On a water cannon, control boxes and the tilt actuator hang on a flat plate behind the water pipe. Two of these parts join the plate to the pipe.

- Datum: the pipe's axis, x toward the plate.
- Pipe: stainless 304, 85 mm outside, straight at one joint, and at the other bent to a radius of 85 mm on its axis. It must not be drilled.
- Plate: stainless 304, 6 mm thick and 90 mm high, its near face at x = 57 mm.
- Actuator load: 1.35 kN peak at x = 107 mm and 79 mm below the axis, up to 20 degrees from level. Assume one part takes it all.
- Permanent joints at both ends, exposed to water and heat.
- 200 a year.

The pipe may not be drilled, so the rib is welded to it, and 304 matches both neighbours. A clamp would add screws and could slip round the pipe.

The rib stands on edge, in the plane in which the actuator bends it. The moment on the full section is greatest next to the pipe, at x = 43 mm: the level part of the load gives about 100 N m there and the upright part about 30. A section 60 mm high and 6 mm thick then sees 130,000 / 3,600 = 36 MPa, and the level pull adds 1,270 / 360 = 4 MPa. The sum of 40 MPa is far below the 200 MPa or so at which 304 yields. The height also spreads the weld along the plate.

One end is an arc of 85.4 mm diameter, which leaves 0.2 mm round the pipe for scatter and for the weld. Where the pipe is bent, it strays by less than 0.1 mm over the rib's thickness. The other end is straight, at x = 57 mm. Only 14 mm of metal lies between pipe and plate on the centre line, so the joint is short and stiff. It is a flat laser-cut blank with no further machining.

The model, in CadQuery:

```python
"""Bracket rib. The origin is on the pipe's axis; x runs toward the plate and z along the pipe."""

import cadquery as cq

PLATE = 6
PAN_X = -127
LOOP_D = 85
BOX_X = -64

rib = (
    cq.Workplane("XY")
    .polyline([(20, -30), (BOX_X - PLATE - PAN_X, -30), (BOX_X - PLATE - PAN_X, 30), (20, 30)])
    .close()
    .extrude(PLATE / 2, both=True)
)
loop = cq.Workplane("XY").circle((LOOP_D + 0.4) / 2).extrude(PLATE, both=True)

result = rib.cut(loop)
```
